Something has to hold a bath window shut, evenly. The window frame is steel, 208 x 308 outside and 180 x 280 inside. Measured from its centre, it has M4 threads at x = ±97.5 with z = ±41 and ±123, and at z = ±147.5 with x = 0 and ±70. A pane with soft rubber on both faces lies in the frame and stands 1 mm proud of it. Your part must push it down level with the frame and leave a clear view of 160 x 260. The rubber pushes back with about 5 N per millimetre of edge. Between screws the part shouldn't bow by more than 0.05 mm, or the seal may weep. The outside is dry but warm, up to 80 °C. 120 a year.

The ring should land flat on the frame, so that the frame's depth sets the squeeze and not the fitter's wrist. I make it 208 x 308 outside and 160 x 260 inside, which is 24 wide all round and reaches 10 mm over the pane's recess.

Stiffness sets the thickness. The widest gap between screws is 82 mm. At 6 mm thick the section has 24 x 6³ / 12 = 432 mm⁴, and as a continuous beam it bows 5 x 82⁴ / (384 x 70,000 x 432) = 0.02 mm. At 3 mm it would be eight times that.

Aluminium 5052 is enough on the dry side and cuts quickly by laser. The fourteen holes are 4.5 in diameter for M4 and are drilled in a jig. The shape is symmetrical both ways, so it can't be fitted the wrong way round.

The part in OpenSCAD (millimetres):

```openscad
// Clamp ring. Screwed down on the frame, it presses the pane on its gasket evenly between the screws.
//
// Drawn lying flat from the window's centre: the window's z runs along y here, and the face at z = 0 lies on the frame.

$fn = 96;

WINDOW = [160, 260];
CLAMP_T = 6;
WINDOW_HOLES = concat(
    [for (i = [-1, 1], z = [-123, -41, 41, 123]) [i * 97.5, z]],
    [for (k = [-1, 1], x = [-70, 0, 70]) [x, k * 147.5]]
);
CLEARANCE = 4.5;  // hole for an M4 screw


// A centred rectangle with rounded corners.
module outline(size, radius) {
    offset(r = radius)
        square([size[0] - 2 * radius, size[1] - 2 * radius], center = true);
}

module window_ring(outside, inside, radius) {
    difference() {
        outline([WINDOW[0] + outside, WINDOW[1] + outside], 4);
        outline([WINDOW[0] + inside, WINDOW[1] + inside], radius);
    }
}


linear_extrude(CLAMP_T)
    difference() {
        window_ring(48, 0, 4);
        for (place = WINDOW_HOLES)
            translate(place)
                circle(d = CLEARANCE);
    }
```
